Heights count from the lower face of the lower bearing, up positive.

- Drives a throw-away plastic mixing rotor in epoxy at 3000 rpm, with 0.3 N m, 0.9 at peak.
- Two 626 bearings, 6 mm bore: at 0 to 6 and 12 to 18. Their inner rings are 10.2 mm across.
- Two spring-energised PTFE seals for a 6 mm shaft: at −30.5 to −27.5, wet with glue, and at −3.5 to −0.5.
- A clamp coupling with 6 mm bore from 22.5 to 34.
- Rotor: 6 mm socket from −31 to −42.5. It has an inner flat 2.05 mm from the axis over the lowest 6.7 mm, and a snap barb reaching to 2.6 mm from the axis between −34 and −32.5.
- The rotor is changed by hand, often with glue on it.
- Glue pushes up on the end with up to 71 N.
- 60 a year.

The seals decide the material. PTFE lips on a soft shaft cut a groove, and glue and solvent rule out plain steel, so this is stainless 420, hardened all over. It is turned, the flat is milled, and after hardening both bearing seats and the lengths under both seals are ground in one holding to run true. Under the seals the finish is Ra 0.2 with no feed marks, or the lips would wear and leak.

The shaft is 76 mm long and mostly 6 mm in diameter. A collar from 6 to 12, 8.5 mm in diameter, sets the bearings apart and takes the upward push. It stays below the inner rings' 10.2 mm.

Below the wet seal the end is reduced to 5.9 mm, so a sticky rotor still slides on and off. A flat 2 mm from the axis and 7.5 mm long turns the rotor. A groove 1.5 mm wide and 5.1 mm in diameter catches its barb.

This end goes in first, down through both seals. If the step up to 6 mm and the upper edges of groove and flat were square, they would nick the PTFE lips, and a radius of 0.2 mm would round only half of the groove's 0.4 mm wall. So all three rise at 20°. The step's slope is 0.14 mm long and ends 0.36 mm below the wet seal. The groove's is 1.1 mm long, and the flat's runs out in the groove. After hardening, the slopes and the flat's long edges are polished. The groove's lower edge stays square to hold the barb. It would nick the lips on the way out, so the seals are renewed whenever the spindle is drawn.

At 0.9 N m the groove sees 16 × 900 / (π × 5.1³) = 35 MPa. The section at the flat sees about the same. Where the flat's slope cuts 0.19 mm into the groove's floor, the handbook's factor for a round bar with one flat gives 0.74 × 900 / 2.55³ = 40 MPa, which is little for hardened steel.

The part in CadQuery (millimetres):

```python
"""Mixer spindle. The lower face of the lower bearing, from which the brief counts heights, lies at z = 18.5."""

import cadquery as cq

BEARING = {"608": (8, 22, 7), "626": (6, 19, 6), "6002": (15, 32, 9), "7000": (10, 26, 8)}  # bore, outside, width

MANIFOLD_Z = (-24, 20)
SPINDLE_D = 6
SPINDLE_Z = (-24, 52)
SPINDLE_PILOT = 1.5
SPINDLE_COLLAR = (8.5, 6)
SPINDLE_END, SPINDLE_END_Z, SPINDLE_FLAT, SPINDLE_GROOVE = 5.9, -12.5, (2, 7.5), (5.1, (-15.5, -14))  # the rotor slips on, and its finger clicks into the groove
SEAL_SLOPE = 2.75  # length for each mm of radius, or 20 degrees: the seals' lips ride up it unhurt


def turned(profile):
    """A half section of (radius, height), revolved about the z axis."""
    return cq.Workplane("XZ").polyline(profile).close().revolve(360, (0, 0, 0), (0, 1, 0))


def spindle(d, zs, collar, collar_z):
    r = d / 2
    return turned([(0, zs[0]), (r - 0.5, zs[0]), (r, zs[0] + 0.8), (r, collar_z), (collar[0] / 2, collar_z), (collar[0] / 2, collar_z + collar[1]), (r, collar_z + collar[1]),
                   (r, zs[1] - 0.8), (r - 0.5, zs[1]), (0, zs[1])])


SPINDLE_COLLAR_Z = MANIFOLD_Z[1] - SPINDLE_PILOT + BEARING["626"][2]


def make_mixer_spindle():
    shaft = spindle(SPINDLE_D, SPINDLE_Z, SPINDLE_COLLAR, SPINDLE_COLLAR_Z)
    for waist, (low, high) in ((SPINDLE_END, (SPINDLE_Z[0], SPINDLE_END_Z)), SPINDLE_GROOVE):
        shaft = shaft.cut(turned([(waist / 2, low), (SPINDLE_D, low), (SPINDLE_D, high + SEAL_SLOPE * (SPINDLE_D - waist / 2)), (waist / 2, high)]))
    flat, low, high = SPINDLE_FLAT[0], SPINDLE_Z[0], SPINDLE_Z[0] + SPINDLE_FLAT[1]
    runout = (
        cq.Workplane("XZ")
        .polyline([(flat, low), (SPINDLE_D, low), (SPINDLE_D, high + SEAL_SLOPE * (SPINDLE_D - flat)), (flat, high)])
        .close()
        .extrude(SPINDLE_D / 2, both=True)
    )
    return shaft.cut(runout)  # the flat drives the rotor, and runs out in the groove


result = make_mixer_spindle()
```
